This plate closes the lever side of a car door latch and carries its inside levers. From the catch pin's axis and the door face (x down, y inboard, z off the door), three M6 door screws at (−26.5, 22.5), (−26.5, −10) and (55.5, −0.5) pull it onto bushes ending at z 26; pivot pins with 4.5 mm tails at (0, 0) and (36.5, 1) have shoulders at z 33.1; an M4 screw enters at (39.5, −10). Levers swing beneath, up to z 33, and two rest against it at x −14.6. At y 30.5, 4 mm rivets at (x, z) = (8.5, 44), (44, 49) and (55.5, 52.5) hold levers. At rest the first lever's tab, from x −18 to −10, lies on this plate's edge at z 46.1; the plate also stops that lever after 31° and anchors its spring near (25, 34). The third lever needs two positions 12° apart, for its 5 mm peg, 8 mm nearer the door face than the rivet, and its sprung nub at 19 mm radius. Crash load at the pins totals about 1.3 kN; 300,000 a year.

Screws, pins and levers meet this plate at two heights and on an upright plane, so one sheet does it all: feet at z 26, a centre raised 7.1 mm over the levers, and a flange at y 30.5. The step down to the feet is also the levers' rest.

I use 1.9 mm S355, which forms well. It is blanked, formed in one press tool, trimmed, pierced, tapped and zinc plated. Inside bend radii are 1.9 mm.

Sheet alone gives an M6 screw under two threads. Collars drawn 1.6 mm high bring that to 3.5 mm without loose nuts; the M4 hole gets one too.

The flange's window does the small jobs on its edge: a notch stops the first lever, an ear with a 2 mm hole takes the spring, and a tooth is the detent for the nub. A separate slot limits the peg. The window's loaded corner has an 8 mm radius to spread the crash load.

CAD program (FreeCAD, mm):

```python
"""Back plate. Raised over the levers, with an upright flange; the door's screws go into its three large collars."""

from math import cos, radians, sin, tan
import FreeCAD as App
import Part
from FreeCAD import Vector


def polar(r, angle):
    return Vector(r * cos(radians(angle)), r * sin(radians(angle)))


XY = App.Rotation()
XZ = App.Rotation(Vector(1, 0, 0), 90)  # normal to -y
YZ = App.Rotation(Vector(1, 1, 1), 120)  # normal to +x

gauge = 1.9
play = 0.2
rim_z = 26
hat_z = 33.1
top_z = hat_z + gauge
pawl_at = Vector(36.5, 1)
pivots = [Vector(0, 0), pawl_at]
tail_d = 4.5
mounts = [Vector(-26.5, 22.5), Vector(-26.5, -10), Vector(55.5, -0.5)]
mount_d = 6
screw_d = 4
screw_span = 24
screws = [Vector(39.5 + k * screw_span, -10) for k in (0, 1)]
collar_ratio, collar_h = 1.2, 1.6  # a drawn collar is so many threads' diameters across, and as high as its hole's metal allows
flange_y, window_z = 30.5, 37
release_at, button_at, child_at = Vector(8.5, 44), Vector(44, 49), Vector(55.5, 52.5)
rivet_d = 4
peg_r = 8
peg_w = 5
peg_h = 4
inside_swing = 31
child_swing = 12
stop_angle = 249
stop_w = 7
detent_angle = 260
tooth_r = 18.8
tooth_slope = 35
flange_eye = Vector(24.8, 34.2)
eye_r = 3


def outline(*corners):
    """A face on XY, bounded by a closed wire through corners (x, y, radius)."""
    points = [Vector(x, y, 0) for x, y, _ in corners]
    edges = []
    first = last = None
    for i, (_, _, r) in enumerate(corners):
        at = start = end = points[i]
        if r:
            back = (points[i - 1] - at).normalize()
            on = (points[(i + 1) % len(points)] - at).normalize()
            half = back.getAngle(on) / 2
            start, end = at + back * (r / tan(half)), at + on * (r / tan(half))
            middle = at + (back + on).normalize() * (r / sin(half) - r)
        if i:
            edges.append(Part.LineSegment(last, start).toShape())
        else:
            first = start
        if r:
            edges.append(Part.Arc(start, middle, end).toShape())
        last = end
    edges.append(Part.LineSegment(last, first).toShape())
    return Part.Face(Part.Wire(edges))


def slab(plane, low, high, *corners):
    """The outline through corners, laid on the plane and extruded from low to high along its normal."""
    solid = outline(*corners).extrude(Vector(0, 0, high - low))
    solid.Placement = App.Placement(plane.multVec(Vector(0, 0, low)), plane)
    return solid


def turned(angle, *corners):
    places = [(polar(x, angle) + polar(y, angle + 90), r) for x, y, r in corners]
    return [(at.x, at.y, r) for at, r in places]


def both_sides(middle, *corners):
    """Corners on one side of x = middle, and back along the other."""
    return [(middle + x, y, r) for x, y, r in corners] + [(middle - x, y, r) for x, y, r in reversed(corners)]


def moved(at, corners):
    return [(at.x + x, at.y + y, r) for x, y, r in corners]


def collar(d):
    """What stands over the sheet of a drawn collar for a thread of d, before it is tapped."""
    r, root = collar_ratio * d / 2, d / 10
    profile = outline((0, -gauge / 2, 0), (r + 1, -gauge / 2, 0), (r + 1, 0, 0), (r, 0, root), (r, collar_h, 0), (0, collar_h, 0))
    solid = profile.revolve(Vector(0, 0, 0), Vector(0, 1, 0), 360)
    solid.Placement = App.Placement(Vector(0, 0, 0), XZ)
    return solid


hat_x, hat_y, legs_x, root_y = (-16.5, 46.5), 16.6, (-34.5, -18.5, 55.3, 64.3), flange_y - gauge - 1
gusset_r = 8
back_edge = [(legs_x[0], 36, 0), (legs_x[0], 20, 7), (-30.5, 15, 4), (-30.5, -1, 4), (-34.8, -5, 5), (-34.8, -17.5, 8), (-22, -17.5, 5),
             (-19, -15.7, 4), (-9, -15.7, 20), (-1.4, -17, 0.4), (-1.4, -15, 1.5), (1.9, -15, 1.5), (1.9, -17.2, 0.5), (12.5, -17.2, 2),
             (14.5, -15.3, 2), (49, -15.3, 2), (51, -8, 3), (56, -8, 3), (59, -5.5, 2), (legs_x[3], -5.5, 2), (legs_x[3], 36, 0)]
back_window = [(legs_x[2], 36, 0), (legs_x[2], 18.5, 5), (51, 13, 3), (26.7, 13, 2), (22.7, hat_y, 2),
               (legs_x[1], hat_y, gusset_r), (legs_x[1], 36, 0)]
flange_edge = [(legs_x[0], 10, 0), (legs_x[0], 38, 3), (-20.5, 38, 2), (-19, 46.1, 1.5), (-7, 46.1, 4), (0, 51, 4), (18.5, 51, 2), (19, 58.5, 2),
               (25, 58.5, 3), (30, 63, 3), (35, 58.5, 3), (44, 58.5, 3), (47, 60, 3), (61, 60, 7), (legs_x[3], 33, 20), (legs_x[3], 10, 0)]
tooth_at, tooth_way = child_at + polar(tooth_r, detent_angle - child_swing / 2), detent_angle - child_swing / 2 + 90
window_tooth = [*moved(tooth_at, turned(tooth_way + tooth_slope, (5.2, 0, 1.5), (0, 0, 1))), (tooth_at.x - 1.8, window_z, 1)]
window_ear = both_sides(flange_eye.x, (eye_r, window_z, 1), (eye_r, flange_eye.y - eye_r, eye_r - 0.1))
window_notch = [(3, window_z, 2), *moved(release_at, turned(stop_angle - inside_swing, (9, -stop_w / 2, 1), (15, -stop_w / 2, 0.5)))]
flange_window = [(legs_x[2], 10, 0), *window_tooth, *window_ear, *window_notch, (-8, window_z, 4), (legs_x[1], 31, 2), (legs_x[1], 10, 0)]
flange_holes = [*[(at, rivet_d + 0.1) for at in (release_at, button_at, child_at)], (flange_eye, 2)]
plain_holes = [(Vector(10.6, -10.8), 7.6), (Vector(26.5, 0), 2.9), (Vector(26.5, -8.2), 2.9), *[(at, tail_d + 0.1) for at in pivots]]
collars = [*[(at, rim_z, mount_d) for at in mounts], (screws[0], hat_z, screw_d)]


def hat_section(lift):
    """Corners of all that lies under the back plate's underside (lift 0) or its upper face (lift gauge), in (x, z)."""
    x0, x1, low, high = hat_x[0] + gauge - lift, hat_x[1] - gauge + lift, 2 * gauge - lift, gauge + lift
    foot, top = rim_z + lift, hat_z + lift
    return [(-45, 5, 0), (75, 5, 0), (75, foot, 0), (x1, foot, low), (x1, top, high), (x0, top, high), (x0, foot, low), (-45, foot, 0)]


def flange_section(lift):
    """The same in (y, z), for the flange."""
    y, foot = flange_y + gauge - lift, rim_z + lift
    return [(root_y, 5, 0), (45, 5, 0), (45, 66, 0), (y, 66, 0), (y, foot, 2 * gauge - lift), (root_y, foot, 0)]


def peg_window():
    """The child lock's peg swings from one end of this to the other."""
    travel = radians(child_swing) * peg_r
    half_w, half_h = (peg_w + travel + play) / 2, (peg_h + 1) / 2
    z = child_at.y - peg_r
    return slab(XZ, -50, 50, *both_sides(child_at.x - travel / 2, (half_w, z - half_h, 1.5), (half_w, z + half_h, 1.5)))


flange = (
    slab(YZ, -70, 70, *flange_section(gauge))
    .cut(slab(YZ, -70, 70, *flange_section(0)))
    .common(slab(XZ, -50, 50, *flange_edge, *flange_window))
    .cut(peg_window())
)
for at, d in flange_holes:
    flange = flange.cut(Part.makeCylinder(d / 2, 100, Vector(at.x, -50, at.y), Vector(0, 1, 0)))

plate = (
    slab(XZ, -root_y, 50 - root_y, *hat_section(gauge))
    .cut(slab(XZ, -root_y, 50 - root_y, *hat_section(0)))
    .common(slab(XY, 0, 2 * top_z, *back_edge, *back_window))
    .fuse(flange)
)
for at, z, d in collars:
    bore = Part.makeCylinder(d / 2, 2 * top_z, at)
    plate = plate.fuse(collar(d).translated(Vector(at.x, at.y, z + gauge))).cut(bore)
for at, d in plain_holes:
    plate = plate.cut(Part.makeCylinder(d / 2, 2 * top_z, at))

result = plate
Part.show(result)
```
